- Closes the open side of a robot's forearm, behind which lie two motors and their cables. It comes off for service.
- Position: x runs back from the wrist's bend axis, y across, z up. The bay runs from x = 218 to 597 mm.
- The forearm's top and bottom are flat, at z = 58 and z = −81, from y = 23 inward and as far back as x = 476; beyond that they draw in.
- Between them the bay's rim follows the points (y, z) = (−19, 56), (−48, 22), (−48, −34) and (−14, −79).
- On the rim lies a foam strip, 3 mm thick, to be squeezed to 2 mm.
- Dust and splashes must stay out. Knocks by cartons are the only load.
- It must lift off sideways, with cables in place.
- The arm carries its weight at speed, so it should be light.
- 1,500 a year.

The rim is the same from end to end, so a folded sheet follows it without any forming tool. I use 2 mm aluminium 5052-H32, which is light and takes a bend with a 2 mm inside radius.

Four bends give five flats. The inside lies 2 mm off the rim all round, which squeezes the foam by a third. The top and bottom legs are parallel and run on to y = 40, over the forearm's flat faces. The cover therefore slides on and off sideways like a clip, past the cables.

Three M5 screws in each leg hold it, at x = 256, 337 and 460. Their holes are 6 mm, to allow for the spread of four bends. The sheet is 379 mm long, as long as the bay.

Its cut edges are brushed to a 0.25 mm chamfer before painting, so that they don't cut hands or shed paint.

The model, in FreeCAD:

```python
"""Forearm cover."""

import math
import FreeCAD as App
import Part
from FreeCAD import Vector

SHEET = 2
FOREARM_END = 597
FORE_BOTTOM = -81
FORE_TOP = 58
HOOD = [(40, FORE_TOP), (-20, FORE_TOP), (-50, 23), (-50, -35), (-15, FORE_BOTTOM), (40, FORE_BOTTOM)]  # inside of the cover
HOOD_FRONT, HOOD_SCREWS = 218, [(256, 31), (337, 31), (460, 31)]


def outline(corners):
    """A face through corners (point, radius)."""
    ends = []
    for k, (here, radius) in enumerate(corners):
        if not radius:
            ends.append((here, None, here))
            continue
        back = (corners[k - 1][0] - here).normalize()
        ahead = (corners[(k + 1) % len(corners)][0] - here).normalize()
        half = back.getAngle(ahead) / 2
        crown = here + (back + ahead).normalize() * (radius / math.sin(half) - radius)
        reach = radius / math.tan(half)
        ends.append((here + back * reach, crown, here + ahead * reach))
    edges = []
    for k, (start, crown, end) in enumerate(ends):
        edges.append(Part.LineSegment(ends[k - 1][2], start).toShape())
        if crown is not None:
            edges.append(Part.Arc(start, crown, end).toShape())
    return Part.Face(Part.Wire(edges))


def folded(line, thickness, x):
    """The section at x of a sheet that lies to the right of a line (y, z), bent at one thickness inside."""
    points = [Vector(x, y, z) for y, z in line]
    ways = [(b - a).normalize() for a, b in zip(points, points[1:])]
    left, right = [], []
    for point, a, b in zip(points, [ways[0], *ways], [*ways, ways[-1]]):
        other = point + (a + b).cross(Vector(1, 0, 0)) * (thickness / (1 + a.dot(b)))
        turn = a.cross(b).x
        radii = (0, 0) if abs(turn) < 1e-6 else (thickness, 2 * thickness)[::1 if turn > 0 else -1]
        left.append((point, radii[0]))
        right.append((other, radii[1]))
    return right + left[::-1]


def forearm_cover_blank():
    section = outline(folded(HOOD, SHEET, HOOD_FRONT))
    cover = section.extrude(Vector(FOREARM_END - HOOD_FRONT, 0, 0))
    height = FORE_TOP - FORE_BOTTOM + 2 * SHEET
    for x, y in HOOD_SCREWS:
        cover = cover.cut(Part.makeCylinder(6 / 2, height, Vector(x, y, FORE_BOTTOM - SHEET)))
    return cover


cover = forearm_cover_blank()
cut_edges = [
    e for e in cover.Edges
    if abs(e.CenterOfMass.x - HOOD_FRONT) < 1e-3
    or abs(e.CenterOfMass.x - FOREARM_END) < 1e-3
    or abs(e.CenterOfMass.y - HOOD[0][0]) < 1e-3
]
cover = cover.makeChamfer(0.25, cut_edges)  # too large to tumble: its cut edges are brushed before painting

result = cover
Part.show(result)
```
